A hand control leans in a wire cradle on a bedside table, and the cradle needs a support behind it. The cradle is 3 mm stainless wire and leans back 21° from upright. Its front feet stand on the table. Its two back wires are 29 mm apart, and the support is welded behind them, where its own centre line lies 73 mm behind those feet and 106.6 mm above the table. A straight tie, 93 mm long, is welded across the support 12 mm above the table. Allow 10 N for the control's weight and a firm press on its keys. The control's head is 88 mm wide and must not tip sideways. The stand is handled daily and wiped with disinfectant. One goes with each machine, 2,500 a year.

Two feet and a bar across the cradle's back wires make an upside-down U, which is one piece of wire with two bends. I take 3 mm stainless 304, as in the cradle. It welds to it without filler trouble and needs no coating against disinfectant.

The legs stand 88 mm apart, as wide as the control's head, which steadies it sideways. The tie reaches just past both legs for its welds. The bar's centre lies 106.6 mm above the cut ends, which stand on a base plate.

With all 10 N on the bar, the two cradle wires load it with 5 N each, 29.5 mm from the legs. That is 148 N mm over a section modulus of 2.65 mm³, or 56 MPa, well under the steel's yield of about 205 MPa.

On its wire feet alone the stand is strong enough, but a press on the keys tips it over backward. The control weighs about 2 N, with its centre of mass only 16 mm in front of the legs, and a press on the lowest keys acts 67 mm from the legs' feet: less than 1 N topples it, and a key takes about 4 N. So the legs are welded to a base plate of the same steel, 180 x 120 x 8 mm, that reaches from 10 mm in front of the cradle's feet to 170 mm behind them. Four 2 mm rubber pads are glued under its corners, the rear ones 160 mm behind those feet. I ask the cradle's designer to have its front feet welded to the plate too, instead of standing on the table. Plate and pads lift the whole stand by 10 mm, so the bar's 106.6 mm and the tie's 12 mm count from the plate's top, and the cradle's lean stays as it is. The plate weighs 13.4 N. An 8 N press on the top keys then tips with about 850 N mm against 1,280 N mm, and needs a friction of 0.4 under the pads, which rubber gives on a dry table. Held down like this, the bar carries more than 10 N: that press and the control's weight turn about the cradle's feet with some 1,350 N mm, which the bar takes 73 mm behind them with 18.5 N. That makes 103 MPa in the bar, half the steel's yield.

Both bends have a 4.5 mm centre-line radius, so one tool serves. Tumbling takes the burrs off the ends. The plate is cut by laser, with corners of 10 mm radius, and its edges are deburred before the legs are welded on.

CAD program (build123d, mm):

```python
"""Stand leg on its base plate. x runs up from the plate, y across, z backward; the origin is the centre of one leg's cut end."""

import math
from build123d import *

FRONT_H = 12
BACK_H = 18
STAND_LEAN = 21
STAND_D = 3
STAND_R = 4.5
STAND_RISE = 28
CUT = Mode.SUBTRACT


def sin(a):
    return math.sin(math.radians(a))


def cos(a):
    return math.cos(math.radians(a))


def carried(origin, angle, p):
    """The point p of a link whose origin and angle are given."""
    return origin[0] + p[0] * cos(angle) - p[1] * sin(angle), origin[1] + p[0] * sin(angle) + p[1] * cos(angle)


def centre_line(steps):
    """The line of a bent tube or wire that starts at the origin along x and bends toward y."""
    at, heading, toward, edges = Vector(), Vector(1, 0, 0), Vector(0, 1, 0), []
    for word, size, *radius in steps:
        if word == "FEED":
            edges.append(Edge.make_line(at, at := at + heading * size))
        elif word == "TURN":
            toward = toward * cos(size) + heading.cross(toward) * sin(size)
        else:
            middle, end = (at + (heading * sin(a) + toward * (1 - cos(a))) * radius[0] for a in (size / 2, size))
            edges.append(Edge.make_three_point_arc(at, middle, end))
            at, heading, toward = end, heading * cos(size) + toward * sin(size), toward * cos(size) - heading * sin(size)
    return Wire(edges)


STAND_BACK = -BACK_H - STAND_D / 2
STAND_FRONT = FRONT_H + STAND_D / 2 + 0.5
LEG_W = 88
LEG_TOP = 98
BASE_W = 120
BASE_L = 180
BASE_T = 8
BASE_R = 10
BASE_BACK = 97  # the plate's reach behind the legs; its front edge lies 10 in front of the cradle's feet
FOOT_CENTRE = STAND_R + STAND_D / 2  # height of the bends' centres in the cradle's front feet, above the base plate
LEG_L = FOOT_CENTRE + carried((0, 0), -STAND_LEAN, (STAND_FRONT - STAND_BACK - STAND_R + STAND_D, STAND_RISE - FOOT_CENTRE + LEG_TOP))[1]
LEG_STEPS = [("FEED", LEG_L - STAND_R), ("BEND", 90, STAND_R), ("FEED", LEG_W - 2 * STAND_R), ("BEND", 90, STAND_R), ("FEED", LEG_L - STAND_R)]
steps = LEG_STEPS
d = STAND_D
wall = 0

with BuildPart() as piece:
    with BuildSketch(Plane.YZ) as section:
        Circle(d / 2)
        if wall:
            Circle(d / 2 - wall, mode=CUT)
    sweep(section.sketch, centre_line(steps))
    with BuildSketch(Plane.YZ) as base:
        with Locations((LEG_W / 2, BASE_BACK - BASE_L / 2)):
            RectangleRounded(BASE_W, BASE_L, BASE_R)
    extrude(base.sketch, BASE_T, dir=(-1, 0, 0))  # the legs, and the cradle's front feet, are welded on it

result = piece.part
```
